Four round waffles bake between two equal plates. Design the plate; it must come off its heater for recoating.

Datum: baking face, centre.
- Each cavity: half of a waffle 70 mm across and 25 mm thick, with deep pockets.
- A sheet carrier supports the plate 7 mm behind the face: 95.8 mm radius, M3 nuts at 91 mm radius, 29° either side of the cross axis. M4 screws reach castings 112 mm in front and 104.5 mm behind. These come up close under the carrier's edge, 55 mm wide in front and 74.6 mm behind.
- Screw heads up to 3.1 mm high stand on it: 16 mm each side at 103 mm behind, 6.5 mm each side at 102.5 mm in front.
- Within a 147 mm square with corners of 36.5 mm radius there is room to 26 mm behind the face.
- Heater: 6.5 mm tube, centred 18.75 mm behind the face, looping 46.5 mm out at sides and front. Clips at the middle of those three runs need 18 mm lanes. All its bends have 9.5 mm radius. The last two, centred 37 mm to the rear, turn its ends inward; these run forward 27.5 mm each side of the middle and slope away from the plate 16 mm to the rear of the centre.
- Overflow must stay out of the carrier's edge.
- 205 °C; 16,000 a year.

The plate must spread heat, release sticky batter and carry deep relief, so I die-cast it in aluminium A380 and coat the face with PTFE. The back is masked and left bare for heat and earth.

The disc is 196 mm across, with four cavities on a 74 mm square. Each is 12.5 mm deep with 18° sides. Nine studs, 10.5 mm high with 21° draft, form the pockets and let the waffle go. They are cored from behind to avoid thick lumps. Cavity floors are 2.5 mm.

A grooved rib on the back follows the heater and takes its heat. It is cut away at the three clip lanes.

Fields 1.2 mm deep between the cavities catch overflow. A skirt reaches 2.5 mm below the seat and laps the carrier's edge, except at the two castings. There it is open for 56.5 mm in front and 76.1 mm behind, and overflow can reach the carrier's edge, so that need is missed. A bead of food-grade silicone for 250 °C must close both gaps, laid just outside the carrier's edge before the plate goes on and renewed at each recoating.

Front and rear tabs take one countersunk M4 screw each, and the rim four M3. Pockets in the back cover the screw heads on the carrier, so those can't back out.

CAD program (FreeCAD, mm):

```python
"""Plate."""

import FreeCAD as App
import Part
from FreeCAD import Vector
from math import acos, cos, degrees, radians, sin, sqrt, tan

WALL = 2.5
PLATE_R, PLATE_H, PLATE_WEB, FIELD_R, FIELD_DEPTH = 98, 7, 3.5, 86.5, 1.2
CUP_D, CUP_DEPTH, CUP_PITCH, CUP_DRAFT = 70, 12.5, 74, 18
STUD, STUD_PITCH, STUD_H, STUD_DRAFT = 15.5, 19, 10.5, 21
RIM_SCREWS = [(91 * cos(radians(a)), 91 * sin(radians(a))) for a in (29, 151, 209, 331)]
NOSE_TAB, NOSE_TAB_Y, TAIL_TAB, TAIL_TAB_Y = 25, -106.5, 54, 110
NOSE_SCREW, TAIL_SCREW = (0, -112), (0, 104.5)
NECK_SCREWS, HINGE_SCREWS = [(-6.5, -102.5), (6.5, -102.5)], [(-16, 103), (16, 103)]
CARRIER_T = 1
CARRIER_R = 95.8
SEAT_Z = -PLATE_H - CARRIER_T
SKIRT_R, SKIRT_Z = CARRIER_R + 0.3, SEAT_Z - 1.5  # the skirt laps the carrier's edge and ends 1.5 mm past its underside
HEATER_D, HEATER_BEND, HEATER_Z, LANE = 6.5, STUD_PITCH / 2, -18.75, 18  # the tube runs between the studs' cores
HEATER_X, HEATER_LEG = CUP_PITCH / 2 + HEATER_BEND, CUP_PITCH / 2 - HEATER_BEND
DIVE_Y = 16
CHEEK_X = (30.3, 37.3)
FOOT_W = 55

ORIGIN = Vector(0, 0, 0)


def toward(a, b, r):
    """The point at the distance r from a on the way to b."""
    return a + (b - a) * (r / a.distanceToPoint(b))


def drafted(outline, z0, z1, draft):
    """A form that fills its outline at z0 and narrows toward z1; a negative draft widens it.

    outline(inset) lists the corners, each with the centre of the arc that starts there, or None for a line.
    """
    inset = abs(z1 - z0) * tan(radians(draft))
    low = [point + Vector(0, 0, z0) for point, _ in outline(0)]
    high = [point + Vector(0, 0, z1) for point, _ in outline(inset)]
    centres = [centre for _, centre in outline(0)]
    sides = []
    for a, b, c, d, centre in zip(low, low[1:] + low[:1], high, high[1:] + high[:1], centres):
        if centre is None:
            sides.append(Part.Face(Part.makePolygon([a, b, d, c, a])))
        else:
            hub = centre + Vector(0, 0, z1)
            angle = degrees((c - hub).getAngle(d - hub))
            slope = Part.LineSegment(a, c).toShape()
            sides += slope.revolve(hub, (c - hub).cross(d - hub), angle).Faces
    caps = []
    for z in (z0, z1):
        rim = [
            edge
            for side in sides
            for edge in side.Edges
            if not edge.Degenerated and all(abs(v.Z - z) < 1e-6 for v in edge.Vertexes)
        ]
        caps.append(Part.Face(Part.Wire(rim)))
    return Part.Solid(Part.Shell(sides + caps))


def peg(d, z0, z1, draft, at=(0, 0)):
    """A round form, d across at z0, that narrows toward z1; a negative draft widens it."""
    h = abs(z1 - z0)
    way = Vector(0, 0, 1 if z1 > z0 else -1)
    return Part.makeCone(d / 2, d / 2 - h * tan(radians(draft)), h, Vector(*at, z0), way)


def block(w, d, z0, z1, draft, at=(0, 0)):
    """A rectangular form, w x d at z0, that narrows up to z1."""

    def outline(inset):
        x, y = w / 2 - inset, d / 2 - inset
        return [(Vector(at[0] + i * x, at[1] + j * y, 0), None) for i, j in ((-1, -1), (1, -1), (1, 1), (-1, 1))]

    return drafted(outline, z0, z1, draft)


def waffle():
    """The room of one cavity round its nine studs, and the cores behind the studs."""
    floor, back = -CUP_DEPTH, -CUP_DEPTH - WALL
    studs = []
    for x in (-STUD_PITCH, 0, STUD_PITCH):
        for y in (-STUD_PITCH, 0, STUD_PITCH):
            stud = block(STUD, STUD, floor, floor + STUD_H, STUD_DRAFT, (x, y))
            stud = stud.common(peg(CUP_D - 12, floor, 0, STUD_DRAFT))
            edges = [edge for edge in stud.Edges if any(v.Z > floor + 1 for v in edge.Vertexes)]
            studs.append(stud.makeFillet(0.7, edges))
    room = peg(CUP_D, 0, floor, CUP_DRAFT).cut(studs)
    room = room.makeFillet(0.7, [edge for edge in room.Edges if all(v.Z < floor + 0.01 for v in edge.Vertexes)])
    p, q = STUD_PITCH, 24.6 * sqrt(0.5)
    cores = [peg(8.4, back, back + 10, 12, at) for at in ((0, 0), (p, 0), (0, p), (-p, 0), (0, -p))]
    cores += [peg(5.5, back, back + 6, 15, at) for at in ((q, q), (-q, q), (-q, -q), (q, -q))]
    return [room, *cores]


def heater_run():
    """The flat part of the heater's right half, from its end's bend to the middle of the front."""
    c = CUP_PITCH / 2
    k = HEATER_BEND * sqrt(0.5)
    start = Vector(HEATER_LEG, DIVE_Y, HEATER_Z)
    bend_in, bend_top, bend_out = (
        Vector(HEATER_LEG, c, HEATER_Z),
        Vector(c, c + HEATER_BEND, HEATER_Z),
        Vector(HEATER_X, c, HEATER_Z),
    )
    turn_in, turn_mid, turn_out = (
        Vector(HEATER_X, HEATER_BEND - HEATER_X, HEATER_Z),
        Vector(c + k, -c - k, HEATER_Z),
        Vector(HEATER_X - HEATER_BEND, -HEATER_X, HEATER_Z),
    )
    run = [
        Part.LineSegment(start, bend_in),
        Part.Arc(bend_in, bend_top, bend_out),
        Part.LineSegment(bend_out, turn_in),
        Part.Arc(turn_in, turn_mid, turn_out),
        Part.LineSegment(turn_out, Vector(0, -HEATER_X, HEATER_Z)),
    ]
    return Part.Wire([piece.toShape() for piece in run])


def heater_channel():
    """The grooved rib behind the cavities that takes the heater's heat; lanes stay free for the clips."""
    r = HEATER_D / 2 + 0.05
    x, y = r * cos(radians(8)), r * sin(radians(8)) - 0.05
    lip = x + (3.6 - x) * (y + 1.2) / (y + 1.9)  # its mouth leads the tube in
    section = [(-lip, -1.2), (-4.65, -1.2), (-4.9, 4), (4.9, 4), (4.65, -1.2), (lip, -1.2), (x, y), (0, r - 0.05), (-x, y)]
    points = [Vector(HEATER_LEG + u, DIVE_Y, HEATER_Z + v) for u, v in section]
    profile = Part.Wire(
        [
            *Part.makePolygon(points[:7]).Edges,
            Part.Arc(*points[6:]).toShape(),
            Part.LineSegment(points[-1], points[0]).toShape(),
        ]
    )
    channel = heater_run().makePipeShell([profile], True, False)
    for size in ((200, LANE), (LANE, 200)):
        channel = channel.cut(block(*size, HEATER_Z - 2, HEATER_Z + 5, 5))
    channel = channel.cut(block(12, 4, HEATER_Z - 2, HEATER_Z + 5, 5, (HEATER_LEG, DIVE_Y)))
    return channel.fuse(channel.mirror(ORIGIN, Vector(1, 0, 0)))


def plate_outline(inset):
    """The right half of the plate."""
    nose, neck, tail = NOSE_TAB / 2, 21, TAIL_TAB / 2
    neck_y, tail_y = -sqrt(PLATE_R**2 - neck**2), sqrt(PLATE_R**2 - tail**2)
    neck_end, tail_end = Vector(neck, neck_y, 0), Vector(tail, tail_y, 0)
    return [
        (Vector(0, NOSE_TAB_Y - nose + inset, 0), Vector(0, NOSE_TAB_Y, 0)),
        (Vector(nose - inset, NOSE_TAB_Y, 0), None),
        (Vector(nose - inset, -100.5, 0), Vector(nose, -100.5, 0)),
        (Vector(nose, -100.5 + inset, 0), None),
        (Vector(neck - inset, -100.5 + inset, 0), None),
        (Vector(neck - inset, neck_y, 0), neck_end),
        (toward(ORIGIN, neck_end, PLATE_R - inset), ORIGIN),
        (toward(ORIGIN, tail_end, PLATE_R - inset), tail_end),
        (Vector(tail - inset, tail_y, 0), None),
        (Vector(tail - inset, TAIL_TAB_Y - 4, 0), Vector(tail - 4, TAIL_TAB_Y - 4, 0)),
        (Vector(tail - 4, TAIL_TAB_Y - inset, 0), None),
        (Vector(0, TAIL_TAB_Y - inset, 0), None),
    ]


def skirt():
    """The plate's drip edge; it stops at the front and rear castings."""
    edge = peg(2 * PLATE_R, -PLATE_H, SKIRT_Z, 2).cut(peg(2 * SKIRT_R, -PLATE_H, SKIRT_Z, -4))
    flare = 2 * (-PLATE_H - SKIRT_Z) * tan(radians(4))
    for w, y in ((FOOT_W, -PLATE_R), (2 * CHEEK_X[1], PLATE_R)):
        edge = edge.cut(block(w + 1.5 + flare, 40 + flare, SKIRT_Z, -PLATE_H, 4, (0, y)))
    return edge


cups = [(x * CUP_PITCH / 2, y * CUP_PITCH / 2) for x in (-1, 1) for y in (-1, 1)]
back = -CUP_DEPTH - WALL

# shallow overflow between the cavities
FIELD_ROUND = 1.5
cup_c = CUP_PITCH / 2
cup_reach = CUP_D / 2 + 3 + FIELD_ROUND  # from a cup's centre to the centres of the field's round corners
cup_gap = sqrt(cup_reach**2 - cup_c**2)


def middle_field(inset):
    """The field between all four cups."""
    r = FIELD_ROUND - inset
    corners = []
    for i, j in ((1, 0), (0, 1), (-1, 0), (0, -1)):
        out, side = Vector(i, j, 0), Vector(-j, i, 0)
        tip = out * (cup_c - cup_gap)
        before, after = (out - side) * cup_c, (out + side) * cup_c
        corners += [(toward(tip, before, r), tip), (toward(tip, after, r), after)]
    return corners


def outer_field(inset):
    """The field between two cups and the rim, on the right."""
    r = FIELD_ROUND - inset
    rim = FIELD_R - FIELD_ROUND
    a = radians(45) - acos((rim**2 + 2 * cup_c**2 - cup_reach**2) / (2 * rim * cup_c * sqrt(2)))
    upper, lower = Vector(rim * cos(a), rim * sin(a), 0), Vector(rim * cos(a), -rim * sin(a), 0)
    upper_cup, lower_cup = Vector(cup_c, cup_c, 0), Vector(cup_c, -cup_c, 0)
    tip = Vector(cup_c + cup_gap, 0, 0)
    return [
        (toward(ORIGIN, lower, FIELD_R - inset), ORIGIN),
        (toward(ORIGIN, upper, FIELD_R - inset), upper),
        (toward(upper, upper_cup, r), upper_cup),
        (toward(tip, upper_cup, r), tip),
        (toward(tip, lower_cup, r), lower_cup),
        (toward(lower, lower_cup, r), lower),
    ]


fields = [drafted(middle_field, 0, -FIELD_DEPTH, 20)]
outer = drafted(outer_field, 0, -FIELD_DEPTH, 20)
fields += [outer.rotated(ORIGIN, Vector(0, 0, 1), a) for a in (0, 90, 180, 270)]

# hollow back, left bare for heat and earth
hollow = peg(2 * (CARRIER_R - WALL), -PLATE_H, -PLATE_WEB, 5)
for w, y in ((TAIL_TAB, 95), (42, -95)):  # solid pads lead the tabs' bending into the cavities
    hollow = hollow.cut(block(w, 62, -PLATE_H, -PLATE_WEB, -5, (0, y)))

half = drafted(plate_outline, -PLATE_H, 0, 2)
plate = half.fuse(half.mirror(ORIGIN, Vector(1, 0, 0))).removeSplitter().cut(hollow)
for at in RIM_SCREWS:
    plate = plate.fuse(peg(8.6, -PLATE_H, -1, -5, at))
for at in cups:
    plate = plate.fuse(peg(CUP_D + 3.4, -3, back, CUP_DRAFT, at))
plate = plate.removeSplitter()

# the edges of the hollow's ceiling and the two upright corners of the neck
edges = [edge for edge in plate.Edges if all(abs(v.Z + PLATE_WEB) <= 0.01 for v in edge.Vertexes)]
edges += [edge for edge in plate.Edges if all(abs(abs(v.X) - 21) < 0.3 and -101 < v.Y < -100 for v in edge.Vertexes)]
plate = plate.makeFillet(0.6, edges)
plate = plate.cut(fields)

# room for screw heads, which then can't back out
heads = [*((at, 9.4) for at in HINGE_SCREWS), *((at, 7) for at in NECK_SCREWS)]
for at, d in heads:
    plate = plate.cut(peg(d, -PLATE_H, -PLATE_WEB, 5, at))

plate = plate.fuse(heater_channel()).fuse(skirt()).removeSplitter()

forms = waffle()
for x, y in cups:
    for form in forms:
        plate = plate.cut(form.translated(Vector(x, y, 0)))

down = Vector(0, 0, -1)
for screws, d, head in ((RIM_SCREWS, 3.4, 6.8), ([NOSE_SCREW, TAIL_SCREW], 4.5, 9.1)):
    for at in screws:
        plate = plate.cut(Part.makeCylinder(d / 2, 30, Vector(*at, 0), down))
        plate = plate.cut(Part.makeCone(head / 2, 0, head / 2, Vector(*at, 0), down))

result = plate.removeSplitter()
Part.show(result)
```
